On a folding drum throne this runner slides along the centre tube and anchors three braces. From its lower face as datum, it holds a snap-in nylon liner 27.4 mm across, with a foot 30.4 mm wide and 1.5 mm high, a tongue on that foot, as high and 13.6 mm wide, that reaches 22.5 mm from the axis below the hand screw, and a catch at 23.6 mm; the 3 mm braces, with 6.5 mm end radii, turn on 5 mm rivets 27.5 mm from the axis and 8.5 mm up, at 60, 180 and 300 degrees from an M8 hand screw 9.5 mm up, and swing from 8 degrees above level to nearly straight down, while the folded legs pass 8 mm or more either side of each brace's mid-plane. One brace can pull with 1,304 N, the screw presses with 2,500 N through a 13 mm nut and a 15.5 mm high curved pad that must stay captive, and 5,000 are needed a year.

Three forks, a screw boss and a pocket in one piece call for a die casting. Zinc takes the fine walls and the chrome.

The body is 34 mm across and bored to 27.6 mm, which leaves about 3 mm of wall round the liner. It is 23.5 mm high, just under the liner's catch, and a 30.9 mm recess takes the foot.

Each fork is 11 mm wide, inside the folded legs, with a 3.2 mm slot for the brace. The slot is narrowest at the rivet and opens by draft above and below it, so the die can pull and the brace can swing. Its cheeks bear at 1,304/(2 × 3.75 × 5) = 35 N/mm².

The boss has a pocket 13.2 mm wide at its top that opens downward and into the bore. Draft widens it to 14 mm at its mouth, where the liner's 13.6 mm tongue lies. Nut and pad go in from below, and the liner shuts them in. The 4 mm of metal outside the pocket takes the nut's thrust.

The model, in FreeCAD:

```python
"""Sleeve."""

from math import acos, atan, atan2, cos, hypot, pi, radians, sin, tan
import FreeCAD as App
import Part
from FreeCAD import Vector

TUBE_Z = 38
LEGS = (90, 210, 330)
BRACE_T = 3
RIVET_HOLE = 5.2
RUNNER_PIVOT = Vector(27.5, 0, 46.5)
SLEEVE_D, SLEEVE_H, FLANGE_D, FLANGE_Z, FLANGE_EDGE = 34, 23.5, 37, 19, 1.2
FORK_W, FORK_OUT, FORK_ROOT, FORK_BLEND, FORK_GAP, FORK_DRAFT = 11, 35, 20, 2, BRACE_T + 0.2, 0.8
FORK_Z = RUNNER_PIVOT.z - TUBE_Z
BOSS_WAY, BOSS_Z, BOSS_W, BOSS_OUT, BOSS_R = 30, 9.5, 20, 27.5, 2.5
POCKET_W, POCKET_H, POCKET_OUT = 13.2, 17.5, 23  # for the curved pad and the nut, open below
LINER_D = 27.4
LINER_FOOT_D = 30.4
LINER_FOOT_H = 1.5
SLEEVE_BORE, RECESS_D = LINER_D + 0.2, LINER_FOOT_D + 0.5
STUD_D = 8

FORKS = [way - BOSS_WAY for way in LEGS]


def turned(part, way):
    """The part turned about the tube's axis."""
    return part.rotated(Vector(0, 0, 0), Vector(0, 0, 1), way)


def outline(circles, z, inset):
    """A belt around circles (x, y, radius), listed counterclockwise, drawn in by the inset."""
    normals = []
    for (x0, y0, r0), (x1, y1, r1) in zip(circles, circles[1:] + circles[:1]):
        along = atan2(y1 - y0, x1 - x0)
        normals.append(along - acos((r0 - r1) / hypot(x1 - x0, y1 - y0)))

    arcs = []
    for i, (x, y, radius) in enumerate(circles):
        start = normals[i - 1]
        sweep = (normals[i] - start) % (2 * pi)
        r = radius - inset
        arcs.append(
            [Vector(x + r * cos(a), y + r * sin(a), z) for a in (start, start + sweep / 2, start + sweep)]
        )

    edges = []
    for arc, following in zip(arcs, arcs[1:] + arcs[:1]):
        edges.append(Part.Arc(*arc).toShape())
        edges.append(Part.LineSegment(arc[2], following[0]).toShape())
    return Part.Wire(edges)


def drafted(circles, z, height, taper):
    """A block on the belt around the circles, which narrows by the taper away from z."""
    inset = abs(height) * tan(radians(taper))
    return Part.makeLoft(
        [outline(circles, z, 0), outline(circles, z + height, inset)], True, True
    )


def rounded_block(x, z, length, width, radius, height, taper):
    """A drafted block with round corners, whose sketch starts at x and lies at height z."""
    x0, x1, y = x + radius, x + length - radius, width / 2 - radius
    corners = [(x0, -y, radius), (x1, -y, radius), (x1, y, radius), (x0, y, radius)]
    return drafted(corners, z, height, taper)


def fork_blade(height):
    """Half of a fork's slot: it is narrowest at the rivet, and opens over this height."""
    return rounded_block(FORK_ROOT, FORK_Z, FORK_OUT - FORK_ROOT + 5, FORK_GAP, 1, height, -2)


def flange_circles():
    """The flange's circle and the two round corners of the boss."""
    way = atan(BOSS_W / 2 / BOSS_OUT) + acos(FLANGE_D / 2 / hypot(BOSS_OUT, BOSS_W / 2))
    r = FLANGE_D / 2
    x = BOSS_OUT - BOSS_R
    y = (r - BOSS_R - x * cos(way)) / sin(way)
    return [(x, -y, BOSS_R), (x, y, BOSS_R), (0, 0, r)]


def sleeve_casting():
    lean = FLANGE_Z * tan(radians(FORK_DRAFT))
    fork = Part.makeWedge(
        lean, 0, -FORK_W / 2 + lean, -FORK_W / 2, 0,
        FORK_OUT - lean, FLANGE_Z, FORK_W / 2 - lean, FORK_W / 2, FORK_OUT,
    ).rotated(Vector(0, 0, 0), Vector(1, 0, 0), 90)
    fork = fork.makeFillet(
        FLANGE_Z - FORK_Z, [e for e in fork.Edges if e.CenterOfMass.x > FORK_OUT - 0.01]
    )
    pocket = rounded_block(0, POCKET_H, POCKET_OUT, POCKET_W, 0.6, -POCKET_H, -1.4)
    pocket = pocket.makeFillet(
        0.4, [e for e in pocket.Edges if e.CenterOfMass.z > POCKET_H - 0.01]
    )

    sleeve = Part.makeCone(SLEEVE_D / 2 - 0.3, SLEEVE_D / 2, FLANGE_Z)
    sleeve = sleeve.multiFuse([turned(fork, way) for way in FORKS]).removeSplitter()
    # the fork roots, but for the two beside the boss
    roots = [
        e for e in sleeve.Edges
        if e.Length > FLANGE_Z - 1 and not isinstance(e.Curve, (Part.Line, Part.Circle))
    ]
    roots.sort(key=lambda e: e.CenterOfMass.x)
    sleeve = sleeve.makeFillet(FORK_BLEND, roots[:4])

    boss = rounded_block(0, FLANGE_Z, BOSS_OUT - 0.2, BOSS_W - 0.4, BOSS_R, -FLANGE_Z, FORK_DRAFT)
    # it runs out over the boss
    flange = drafted(flange_circles(), FLANGE_Z, SLEEVE_H - FLANGE_Z, 2)
    flange = flange.makeFillet(
        FLANGE_EDGE, [e for e in flange.Edges if e.CenterOfMass.z > SLEEVE_H - 0.01]
    )
    sleeve = sleeve.fuse(boss).fuse(flange).removeSplitter()

    for way in FORKS:
        sleeve = sleeve.cut(turned(fork_blade(FLANGE_Z - FORK_Z), way))
        sleeve = sleeve.cut(turned(fork_blade(-FORK_Z), way))
    recess = Part.makeCone(RECESS_D / 2 + 0.1, RECESS_D / 2, LINER_FOOT_H)
    return sleeve.cut(pocket).cut(recess)


bore = Part.makeCylinder(SLEEVE_BORE / 2, SLEEVE_H + 2, Vector(0, 0, -1))
rivet = Part.makeCylinder(
    RIVET_HOLE / 2,
    FORK_W + 1,
    Vector(RUNNER_PIVOT.x, -(FORK_W + 1) / 2, FORK_Z),
    Vector(0, 1, 0),
)
stud = Part.makeCylinder(
    STUD_D / 2 + 0.5,
    BOSS_OUT - POCKET_OUT + 1,
    Vector(POCKET_OUT - 1, 0, BOSS_Z),
    Vector(1, 0, 0),
)

sleeve = sleeve_casting().cut(bore)
for way in FORKS:
    sleeve = sleeve.cut(turned(rivet, way))

result = sleeve.cut(stud)
Part.show(result)
```
